Requirements for a spacer in the running gear of a tracked robot. It ties two side plates together and passes the outer plate's load to the hull.

- The plates are 6 mm aluminium, 58 mm apart inside, each with a 16 mm hole on the stay's axis.
- An M10 screw enters from each side. Measured from the spacer's ends, one can reach 17.5 mm in and the other 13.5.
- Outside each plate lies a washer or a standoff that must clamp the plate itself.
- At full suspension travel the outer plate brings up to 410 N, across the stay. The plates' middles are 64 mm apart.
- Either end may face the hull.
- Mud, water and stones from the track.
- 200 a year.

The outer plate hangs on this spacer: 410 N × 64 mm = 26 N m at the hull side. A 25 mm body with a 10 mm thread in it sees about 18 MPa. A plain 16 mm bar would see 77, and would have no shoulders to square the plates.

So the body is 25 mm over the 58 mm gap, and each end steps down to a tenon of 15.96 mm. The tenons locate the plates; the shoulders carry the clamping.

Each tenon is 5.5 mm long in a 6 mm plate. Washer and standoff thus press on the plate and never on the tenon's end.

Both ends have M10 threads, 20 mm deep, enough for the longer screw. The part is symmetrical and can't go in the wrong way round.

C45 bright bar already has the body's diameter, so only the ends are turned and tapped. Zinc plating protects it.

The model, in OpenSCAD:

```openscad
// Frame stay.

$fn = 96;

PITCH = 1.5;  // M10
LEAD_IN = 0.5;
STAY_THREAD = 20;
SLIP = 0.04;  // shaft under hole
FRAME_GAP = 58;
TENON_L = 5.5;
STAY_D = 25;
STAY_TENON = 16;
eps = 0.01;

// The section of a piece that is the same at both ends; the list runs from the middle to the end.
module both_ends(half) {
    polygon(concat(
        half,
        [for (k = [len(half) - 1 : -1 : 0]) [half[k][0], -half[k][1]]]
    ));
}

// Goes down from z = 0.
module bore(d, depth) {
    translate([0, 0, -depth])
        cylinder(d = d, h = depth + eps);
}

// A blind thread, with its tap drill two pitches deeper.
module tapped(m, depth) {
    bore(m, depth);
    bore(m - PITCH, depth + 2 * PITCH);
}

// A turned pin, the same at both ends, with a thread in each.
module make_spindle(outside, m, depth) {
    end = outside[len(outside) - 1][1];
    difference() {
        rotate_extrude()
            both_ends(concat(outside, [[0, end]]));
        for (flip = [0, 180])
            rotate([flip, 0, 0])
                translate([0, 0, end])
                    tapped(m, depth);
    }
}

tenon = (STAY_TENON - SLIP) / 2;
shoulder = FRAME_GAP / 2;
tip = shoulder + TENON_L;

make_spindle([
    [STAY_D / 2, shoulder - LEAD_IN],
    [STAY_D / 2 - LEAD_IN, shoulder],
    [tenon, shoulder],
    [tenon, tip - LEAD_IN],
    [tenon - LEAD_IN, tip]
], 10, STAY_THREAD);
```
